Please design the lug that anchors the rear end of our saw's lift actuator under the deck. Two identical lugs stand either side of the actuator's 32 mm wide eye, 34 mm apart, and share a 12 mm pin.

Datum is the pin's axis, x forward, z up. The underside of the 10 mm steel deck is at z = 62. The actuator's gearbox is wider than the gap: its rear face is at x = 20 and reaches up to z = 33, and it tilts by up to 3°. There is free room to the rear.

The actuator pushes forward with up to 10 kN, within 3° of level, so each lug takes 5 kN rearward. It works outdoors in wet grit. We need 240 a year.

The gearbox leaves only 20 mm ahead of the pin, so the eye has an 18 mm radius and the foot runs to the rear, from x = 14 to x = -110. That suits the load: the push tips the lug rearward, and the sloping lower edge carries it up into the deck as a strut.

It is laser cut from 8 mm S235 and welded to the deck. Over the 124 mm foot, 5 kN × 62 mm bends the root to 5,000 × 62 / (8 × 124² / 6) = 15 MPa. The pin bears on the hole with 5,000 / (8 × 12) = 52 MPa.

Welding would pull two finished holes out of line. The laser cuts them to 12.2 mm, so the pair is welded with a short 12 mm bar through both holes and a 34 mm spacer between the lugs. The bar is drawn out once the welds are cold.

CAD program (build123d, mm):

```python
"""Actuator lug, drawn flat: the pin's axis is at the origin, x points forward, y is the brief's z, and the thickness runs along z."""

import math
from build123d import *

DECK_Z, DECK_T = 312, 10
LEVER_T = 8
ACTUATOR_AT = (-276, 240)
PIN_HOLE = 12.2
LUG_FOOT = (-110, 14)


def polar(r, degrees, centre=(0, 0)):
    return (centre[0] + r * math.cos(math.radians(degrees)), centre[1] + r * math.sin(math.radians(degrees)))


def tangents(circles):
    """For circles (x, y, r) taken anticlockwise: the outward direction of the straight that leaves each."""
    return [math.degrees(math.atan2(b[1] - a[1], b[0] - a[0]) - math.acos((a[2] - b[2]) / math.dist(a[:2], b[:2])))
            for a, b in zip(circles, circles[1:] + circles[:1])]


def wrapped(circles, out=0):
    """The outline that a taut band takes round the circles."""
    ways = tangents(circles)
    with BuildSketch() as band:
        with BuildLine():
            for k, (a, b) in enumerate(zip(circles, circles[1:] + circles[:1])):
                arc = (ways[k] - ways[k - 1]) % 360
                if a[2] + out:
                    ThreePointArc(*[polar(a[2] + out, ways[k - 1] + arc * f, a) for f in (0, 0.5, 1)])
                Line(polar(a[2] + out, ways[k], a), polar(b[2] + out, ways[k], b))
        make_face()
    return band.sketch


top = DECK_Z - DECK_T - ACTUATOR_AT[1]
with BuildPart() as lug:
    with BuildSketch():
        add(wrapped([(0, 0, 18), (LUG_FOOT[1], top, 0), (LUG_FOOT[0], top, 0), (LUG_FOOT[0], top - 12, 0)]))
    extrude(amount=LEVER_T)
    Hole(PIN_HOLE / 2)

result = lug.part
```
